A robot's foot hangs on a steel cross and is steered by two rods at the heel; this part joins both to the foot plate. Datum: the roll axis, x forward, z up. The cross lies between x = -12 and 12, sweeps 9.4 mm round the axis and rolls 25° each way on an 8 mm pin, in flanged bushes 10 mm outside with a 1 mm flange facing the cross. The rods end in balls on a 6 mm shaft across the foot at x = -44, z = 26. The balls are 16 mm wide and centred 31 mm each side. Each rod pulls or pushes with up to 2.3 kN, leaning forward by up to 72° from the foot's vertical when the toe is fully up. The plate's top is at z = -17, with M4 screws from below at x = -44 and 27, 17 mm each side. A landing brings 880 N. Make 600 a year.

Rod and pin loads meet within 100 mm, and a joint between the two bearings would be one more thing to loosen. So it is one block of 7075-T6, milled in four set-ups.

Two lugs, 8 mm thick and 26 mm apart, take the bushes from inside; the flanges carry end loads. Between the lugs the base is thinned to 4 mm, which leaves 3.6 mm under the rolling cross. From the post to the rear lug it is 11.5 mm thick, and from the front lug on 7 mm.

The heel post is 46 mm wide, so that both balls bear on its sides and end screws can clamp the shaft through them. It is 14 mm thick. With the toe fully up, 2 x 2.3 x sin 72° = 4.4 kN acts 31.5 mm above the base. That bends the post's foot to 4,400 x 31.5 / (46 x 14² / 6) = 92 MPa, and a 6.5 mm radius eases the corner.

The same pull bends the base ahead of the post, and the rods' lift of 2 x 2.3 x cos 72° = 1.4 kN adds to it up to the rear lug, 23 mm ahead of the shaft. A 7 mm base, without help from the plate below, would see (4,400 x 39.5 + 1,400 x 23) / (46 x 7² / 6) = 548 MPa. 7075-T6 yields at about 500 MPa and tires far below that. At 11.5 mm the base sees (4,400 x 37.25 + 1,400 x 23) / (46 x 11.5² / 6) = 193 MPa. Its top lies 0.5 mm below the bush's bore, so that the reamer runs out clear of it.

The bending doesn't end there. The rear lug takes the forward pull 26 mm below the shaft, but with the rods' lift of 1,400 N up to 4,400 x 26 + 1,400 x 31 = 158,000 N mm runs on toward the toe. Alone, the 4 mm under the cross would see 158,000 / (46 x 4² / 6) = 1,290 MPa, and the cross leaves no room to thicken it enough. So the foot plate must carry this moment, which puts 2.5 kN on each screw under the post. With its 5 mm and two ribs of 4 x 7 mm, a section modulus of 340 mm³, the plate would see 158,000 / 340 = 465 MPa, so it too must be made stronger before the foot is loaded.

Two of the four M4 threads lie right under the post, where the rods lift.

CAD program (FreeCAD, mm):

```python
"""Foot clevis. Two lugs for the roll pin and the heel post for the rods."""

import math
import FreeCAD as App
import Part
from FreeCAD import Vector

X, Y, Z = Vector(1, 0, 0), Vector(0, 1, 0), Vector(0, 0, 1)
PITCH = 0.7

EYE_PIN = 6
HEEL = Vector(-44, 31, 26)  # centre of a rod's lower eye, from the ankle roll axis
WIDE_BALL_W = 16
HEEL_PLAY = 0.01
HEEL_POST = 2 * HEEL.y - WIDE_BALL_W
HEEL_BORE = EYE_PIN + HEEL_PLAY
BUSH_D = 10
LUG_X = (13, 21)
FOOT_PLATE = (-22, -17)
SCREW_D, SCREW_LENGTH, SCREW_GRIP = 4, 12, 5  # grip is what lies between head and thread
CLEVIS_SCREWS = [Vector(x, y, FOOT_PLATE[0]) for x in (HEEL.x, 27) for y in (-17, 17)]


def rounded_wire(points, radii):
    """A closed outline through points, each corner rounded by its radius (0 keeps it sharp)."""
    turns = []
    for k, (p, r) in enumerate(zip(points, radii)):
        if not r:
            turns.append((p,))
            continue
        back = (points[k - 1] - p).normalize()
        on = (points[(k + 1) % len(points)] - p).normalize()
        half = back.getAngle(on) / 2
        middle = (back + on).normalize()
        turns.append((p + back * (r / math.tan(half)), p + middle * (r / math.sin(half) - r), p + on * (r / math.tan(half))))
    edges = []
    for turn, following in zip(turns, turns[1:] + turns[:1]):
        if len(turn) == 3:
            edges.append(Part.Arc(*turn).toShape())
        if (following[0] - turn[-1]).Length > 1e-6:
            edges.append(Part.LineSegment(turn[-1], following[0]).toShape())
    return Part.Wire(edges)


def pad(axis, start, end, corners):
    """Extrudes an outline of corners (u, v) or (u, v, radius). Its coordinates are (y, z) along X and (x, z) along Y."""
    points = [Vector(start, c[0], c[1]) if axis.x else Vector(c[0], start, c[1]) for c in corners]
    radii = [c[2] if len(c) == 3 else 0 for c in corners]
    return Part.Face(rounded_wire(points, radii)).extrude(axis * (end - start))


def tap(seat):
    """A blind tapped hole, with the tap drill's run-out."""
    start = seat + Z * SCREW_GRIP
    depth = SCREW_LENGTH + 2 * PITCH - SCREW_GRIP
    thread = Part.makeCylinder(SCREW_D / 2, depth, start)
    core = Part.makeCylinder((SCREW_D - PITCH) / 2, depth + 2 * PITCH, start)
    return [thread, core]


floor = FOOT_PLATE[1]
post = HEEL_POST / 2

# the base is thick from the post to the rear lug, up to 0.5 mm below the bush's bore
base = pad(Y, -post, post, [
    (HEEL.x - 7, floor), (33, floor), (33, floor + 7), (LUG_X[0], floor + 7),
    (LUG_X[0], floor + 4, 2.8), (-LUG_X[0], floor + 4, 2.8),
    (-LUG_X[0], floor + 11.5), (HEEL.x + 7, floor + 11.5, 6.5),
    (HEEL.x + 7, HEEL.z + 7, 7), (HEEL.x - 7, HEEL.z + 7, 7)])

lugs = [pad(X, way * LUG_X[0], way * LUG_X[1],
            [(9.5, floor + 7), (9.5, 9.5, 9.5), (-9.5, 9.5, 9.5), (-9.5, floor + 7)])
        for way in (1, -1)]

# root fillet of the front lug; the thick base backs the rear one
root = pad(Y, -9.5, 9.5, [
    (LUG_X[1] + 3, floor + 7), (LUG_X[1], floor + 7, 2.8), (LUG_X[1], floor + 10),
    (LUG_X[1] - 1, floor + 10), (LUG_X[1] - 1, floor + 6), (LUG_X[1] + 3, floor + 6)])

body = base.multiFuse(lugs + [root]).removeSplitter()

holes = [
    Part.makeCylinder(BUSH_D / 2, 2 * LUG_X[1], Vector(-LUG_X[1], 0, 0), X),
    Part.makeCylinder(HEEL_BORE / 2, HEEL_POST, Vector(HEEL.x, -post, HEEL.z), Y),
]
for seat in CLEVIS_SCREWS:
    holes += tap(seat)

result = body.cut(holes).removeSplitter()
Part.show(result)
```
